In a toggle crimping tool, a pair of plates forms the strut between handle and frame and also carries the ratchet. Take the handle pivot as origin, with x toward the frame pivot. The pins are 5.94 mm at (0, 0) and 7.44 mm at (23.46, 0), and the pair has 5.2 mm of width to run in. A pawl pivots 20.5 mm from the origin; its nose is 3 mm wide and 5.6 mm long with 0.6 mm corners, and props tilted 34° either way. Its pivot sweeps from −145° (open) through −76° (dies meet) to −63°, where it must be free. This back plate also holds the opening spring: 0.8 mm wire on the pair's mid-plane, pulling up to 36 N toward (24, 52), at least 10 mm off the frame pivot. Each plate carries 2.8 kN in compression and 1.3 kN from the pawl. Make 50,000 a year.

Teeth need a hard skin and the strut a tough core, so I choose 16MnCr5, case hardened to 56 HRC. At 2.5 mm thick, the pair fills the gap with 0.2 mm to spare. The body is 13.5 mm wide, which leaves 3 mm of steel round the larger eye. Pin pressure at the smaller one is 2,800 / (5.94 × 2.5) = 189 MPa.

Seven teeth at 8° pitch leave six gaps in which the pawl can prop. The flanks are symmetric, so they hold both ways, and each lies flat on the pawl's end. The last tooth has a 4.8° land, which delays release until the dies have been pressed shut.

An arm reaches 12.5 mm past the frame pivot and takes a 1.6 mm peg for the spring. It is thinned to 2 mm, so that the hook can lie on the mid-plane.

The plate is blanked, its eyes reamed, and its teeth and arm milled before hardening.

CAD program (FreeCAD, mm):

```python
"""Back link plate."""

from math import acos, atan2, cos, degrees, radians, sin, tan
import FreeCAD as App
import Part
from FreeCAD import Vector


def polar(r, angle):
    return Vector(r * cos(radians(angle)), r * sin(radians(angle)), 0)


def heading(v):
    return degrees(atan2(v.y, v.x))


T = 2.5
A = Vector(0, 0, 0)
C = Vector(40.5, -16.5, 0)
D = Vector(48, 5.5, 0)
PIVOT_HOLE = 6
WHEEL_TURN = 115
ECCENTRIC = 0.3
ECCENTRIC_HOLE = 7.5
LINK_D = D + polar(ECCENTRIC, WHEEL_TURN)
LINK_L, LINK_TURN, LINK_W = (LINK_D - C).Length, heading(LINK_D - C), 13.5
PEG, PEG_BOSS, PEG_SEAT = Vector(LINK_L + 12.5, -4, 0), 2.1, 2  # on an arm of the back link plate, thinned for the spring's hook
PEG_D = 1.6
ARM_STEP = LINK_L + 8
PAWL_LINE, PAWL_TILT, PAWL_REACH, PAWL_END, NOSE_R = -4, 34, 5.6, 3, 0.6
PAWL_AT, PAWL_TURN = C + polar(20.5, PAWL_LINE), PAWL_LINE + PAWL_TILT
TEETH, TOOTH_PITCH, TOOTH_R, LAST_LAND = 7, 8, 0.3, 4.8  # pitch and land in degrees
PAWL_CORNER = PAWL_AT - C + polar(NOSE_R - PAWL_REACH, PAWL_TURN) + polar(PAWL_END / 2 - NOSE_R, PAWL_TURN + 90)
TOOTH_SLOPE = PAWL_TURN - heading(PAWL_CORNER)  # the flank lies flat on the end of the pawl
ROOT_R, ROOT_TURN = PAWL_CORNER.Length - NOSE_R / cos(radians(TOOTH_SLOPE)), heading(PAWL_CORNER) - LINK_TURN
TIP_R = ROOT_R * cos(radians(TOOTH_SLOPE)) / cos(radians(TOOTH_SLOPE + TOOTH_PITCH / 2))


def outline(corners):
    """A closed wire from corners (x, y, radius)."""
    points = [Vector(x, y, 0) for x, y, _ in corners]
    arcs = []
    for i, (_, _, r) in enumerate(corners):
        corner = points[i]
        back = (points[i - 1] - corner).normalize()
        ahead = (points[(i + 1) % len(points)] - corner).normalize()
        half = back.getAngle(ahead) / 2
        start, end = corner + back * (r / tan(half)), corner + ahead * (r / tan(half))
        middle = corner + (back + ahead).normalize() * (r / sin(half) - r)
        arcs.append((start, middle, end))
    edges = []
    for i, (start, middle, end) in enumerate(arcs):
        edges.append(Part.LineSegment(arcs[i - 1][2], start).toShape())
        edges.append(Part.Arc(start, middle, end).toShape())
    return Part.Wire(edges)


def boss(before, centre, r, after):
    """Corners of an anticlockwise outline that runs from before, round centre, to after."""
    a, b = Vector(before[0], before[1], 0) - centre, Vector(after[0], after[1], 0) - centre
    start, end = heading(a) + degrees(acos(r / a.Length)), heading(b) - degrees(acos(r / b.Length))
    quarter = (end - start) % 360 / 4
    corners = [centre + polar(r / cos(radians(quarter)), start + k * quarter) for k in (1, 3)]
    return [before, *[(p.x, p.y, r - 0.01) for p in corners], after]


def ratchet():
    """Corners of the toothed sector about the handle pivot, which is the plate's origin, from its opening end."""
    turns = [ROOT_TURN + k * TOOTH_PITCH / 2 for k in range(2 - 2 * TEETH, 2)]
    turns += [turns[-1] + LAST_LAND, turns[-1] + LAST_LAND + TOOTH_PITCH / 2]
    end, tip, root = (ROOT_R - 1.2, 1.5), (TIP_R, TOOTH_R), (ROOT_R, NOSE_R - 0.05)
    corners = []
    for (r, rounding), turn in zip([end, *[tip, root] * (TEETH - 1), tip, tip, end], turns):
        p = polar(r, turn)
        corners.append((p.x, p.y, rounding))
    return corners


def link_corners():
    first, *rest = ratchet()
    w = LINK_W / 2
    arm = [(LINK_L - 2, -w, 6), *boss((LINK_L + 5, -9.5, 4), PEG, PEG_BOSS, (LINK_L + w, PEG.y, 1.2))]
    return [*boss((LINK_L / 2, w, 0), A, w, first)[1:], *rest, (10, -w, 3), *arm, (LINK_L + w, w, w - 0.01)]


plate = Part.Face(outline(link_corners())).extrude(Vector(0, 0, T))
plate = plate.cut(Part.makeBox(LINK_W, 2 * LINK_W, T, Vector(ARM_STEP, -LINK_W, PEG_SEAT)))

for place, d in [(A, PIVOT_HOLE), (Vector(LINK_L, 0, 0), ECCENTRIC_HOLE), (PEG, PEG_D)]:
    plate = plate.cut(Part.makeCylinder(d / 2, T, place))

result = plate
Part.show(result)
```
